Design the first link of a passive support arm that carries an exoskeleton from a column. It swings level, ±50°, about a fixed vertical spindle, and carries the next pivot 240 mm away.

Datum: spindle axis at the link's underside. On the 30 mm spindle sit two taper roller bearings, 55 outside, at heights 0 to 17 and 37 to 54. Between them is a locking ring, 46 outside, with radial holes at height 27; an M12 hand screw in the link must reach it, 96° round from the link's length. A fixed 6 mm stop pin stands at radius 35, opposite the link's middle position, and rises 5 mm above the underside.

At the far end an 86 mm round riser stands on top, 60 mm up. It has a 30 mm spigot, 4 long, and four M8 threads on a 60 mm circle, two in line with the link's length and two square to it.

Worst load, with a patient sagging: 550 N m bending, or 420 N m twist when the arm is folded sideways. Ten a year, indoors.

Bending and twist both matter here, and ten a year justify no casting pattern, so the link is milled from 6061 and powder coated.

Two 86 mm bosses are joined by a beam 56 wide and 60 high. A pocket from below leaves a 12 mm top and 6 mm sides. In bending that section sees about 56 MPa. Twist goes mostly into the side walls as a couple, 420 N m / 50 mm = 8.4 kN, which bends them over the 140 mm pocket to about 120 MPa, under half of yield.

The bearing seats are bored from each end against a 20 mm shoulder of 48 mm bore, which fixes the bearings' spacing. An arc groove, 7 wide and 6 deep, runs over the stop pin, and its ends are the ±50° stops. The M12 thread enters through the boss's side. At the far end a 5 mm deep recess centres the riser, and four 9 mm holes take screws from below.

The part in build123d (millimetres):

```python
"""First swing link."""

from math import cos, degrees, radians, sin
from build123d import *

PITCH = {2.5: 0.45, 3: 0.5, 4: 0.7, 5: 0.8, 6: 1, 8: 1.25, 10: 1.5, 12: 1.75, 16: 2}
CLEAR = {2.5: 2.9, 3: 3.4, 4: 4.5, 5: 5.5, 6: 6.6, 8: 9, 10: 11, 12: 13.5}
LEAD = 0.5  # lead-in chamfer
RANGE = {"P1": (-50, 50), "P2": (-135, 35), "P3": (-90, 90), "P4": (-60, 60), "P5": (-90, 90), "P6": (0, 15)}
SWING_L = 240
SWING_W = 56
SWING_H = 60
BOSS_D = 86
SPINDLE_D = 30
TAPER_D = 55
TAPER_T = 17
TAPER_SPACE = 20
STOP_R, P3_CLOCK = 35, 45
LOCK_ANGLE = {"P1": 96, "P2": 141, "P3": 114, "P5": 95}  # where each pivot's lock screw sits, in degrees; its dog goes into a hole of the locking ring on the spindle
LOCK_D = 12
DOWN = (Align.CENTER, Align.CENTER, Align.MAX)
FLIP = Rot(180, 0, 0)
FACING = {"+x": Rot(0, 90, 0), "-x": Rot(0, -90, 0), "+y": Rot(-90, 0, 0), "-y": Rot(90, 0, 0), "+z": Rot(0, 0, 0), "-z": FLIP}


def polar(r, angle):
    return r * cos(radians(angle)), r * sin(radians(angle))


def outline(*corners, plane=Plane.XY):
    """A closed sketch through corners (x, y) or (x, y, radius)."""
    radii = [corner[2] if len(corner) > 2 else 0 for corner in corners]
    with BuildSketch(plane) as sketch:
        with BuildLine():
            if any(radii):
                FilletPolyline(*[corner[:2] for corner in corners], radius=radii, close=True)
            else:
                Polyline(*[corner[:2] for corner in corners], close=True)
        make_face()
    face = sketch.sketch.face()
    return face if face.normal_at().dot(plane.z_dir) > 0 else -face


def mirrored(*half):
    """Corners above the x axis, and their images below it."""
    return [*half, *[(x, -y, *rest) for x, y, *rest in half[::-1] if y]]


def profile(*corners):
    """The half section of a round piece through corners (diameter, z) or (diameter, z, chamfer)."""
    points, out = [Vector(corner[0] / 2, corner[1]) for corner in corners], []
    for k, corner in enumerate(corners):
        here, neighbours = points[k], (points[k - 1], points[(k + 1) % len(points)])
        out += [here + (other - here).normalized() * corner[2] for other in neighbours] if len(corner) > 2 else [here]
    return outline(*[(point.X, point.Y) for point in out], plane=Plane.XZ)


def spots(facing, *points):
    """Places on a face that looks that way; a screw put there goes into the face."""
    return [Pos(*point) * FACING[facing] for point in points]


def bolt_circle(d, count, z, start=0, facing="+z"):
    return spots(facing, *[(*polar(d / 2, start + 360 * k / count), z) for k in range(count)])


def moved(frame, places, out=0):
    """Places taken into another frame, and lifted off their face by out."""
    return [frame * place * Pos(0, 0, out) for place in places]


def holes(places, d, depth, out=0):
    with Locations(*moved(Pos(), places, out)):
        Cylinder(d / 2, depth, align=DOWN, mode=Mode.SUBTRACT)


def tapped(places, d, engaged, out=0):
    """Blind threads, with room for the tap beyond the screw's tip."""
    holes(places, d, engaged + 3.5 * PITCH[d], out)


SPINDLE_SCREWS = bolt_circle(60, 4, 3.5, 45)
INDEX_Z = TAPER_T + TAPER_SPACE / 2
RISER_SCREWS = bolt_circle(60, 4, 0, 0, "-z")


def pivot_seat(pivot, clock=0):
    """In a boss that stands on z = 0: two bearing seats, the groove whose ends meet the spindle's pin, and the lock screw's thread."""
    low, reach = TAPER_T + TAPER_SPACE, RANGE[pivot]
    revolve(profile((0, 0), (TAPER_D + 2 * LEAD, 0), (TAPER_D, LEAD), (TAPER_D, TAPER_T), (48, TAPER_T), (48, low), (TAPER_D, low), (TAPER_D, SWING_H - LEAD), (TAPER_D + 2 * LEAD, SWING_H), (0, SWING_H)),
            Axis.Z, mode=Mode.SUBTRACT)
    play = degrees(0.5 / STOP_R)
    with BuildSketch() as groove:
        SlotArc(Edge.make_circle(STOP_R, start_angle=180 + clock - reach[1] + play, end_angle=180 + clock - reach[0] - play), 7)
    extrude(groove.sketch, 6, mode=Mode.SUBTRACT)
    holes([lock_place(LOCK_ANGLE[pivot], BOSS_D / 2)], LOCK_D, 22)


def lock_place(angle, r):
    return Rot(0, 0, angle) * Pos(r, 0, INDEX_Z) * FACING["+x"]


pivot = "P1"

with BuildPart() as link:
    with BuildSketch() as plan:
        with Locations((0, 0), (SWING_L, 0)):
            Circle(BOSS_D / 2)
        Rectangle(SWING_L, SWING_W, align=(Align.MIN, Align.CENTER))
        fillet(plan.vertices().filter_by(lambda v: abs(abs(v.Y) - SWING_W / 2) < 0.01), 30)
    extrude(amount=SWING_H)
    extrude(outline(*mirrored((SWING_L - 50, SWING_W / 2 - 6, 11), (50, SWING_W / 2 - 6, 11))), SWING_H - 12, mode=Mode.SUBTRACT)
    pivot_seat(pivot)
    end = Pos(SWING_L, 0, SWING_H)
    holes([end], SPINDLE_D, 5)
    if pivot == "P1":
        holes(moved(Pos(SWING_L, 0, 0), RISER_SCREWS), CLEAR[8], SWING_H)
    else:
        tapped(moved(end * Rot(0, 0, P3_CLOCK), SPINDLE_SCREWS, -3.5), 8, 17)
        holes([end * Rot(0, 0, P3_CLOCK) * Pos(STOP_R, 0, 0)], CLEAR[8], SWING_H)
        holes([Pos(70, 0, SWING_H)], 5, 12)

result = link.part
```
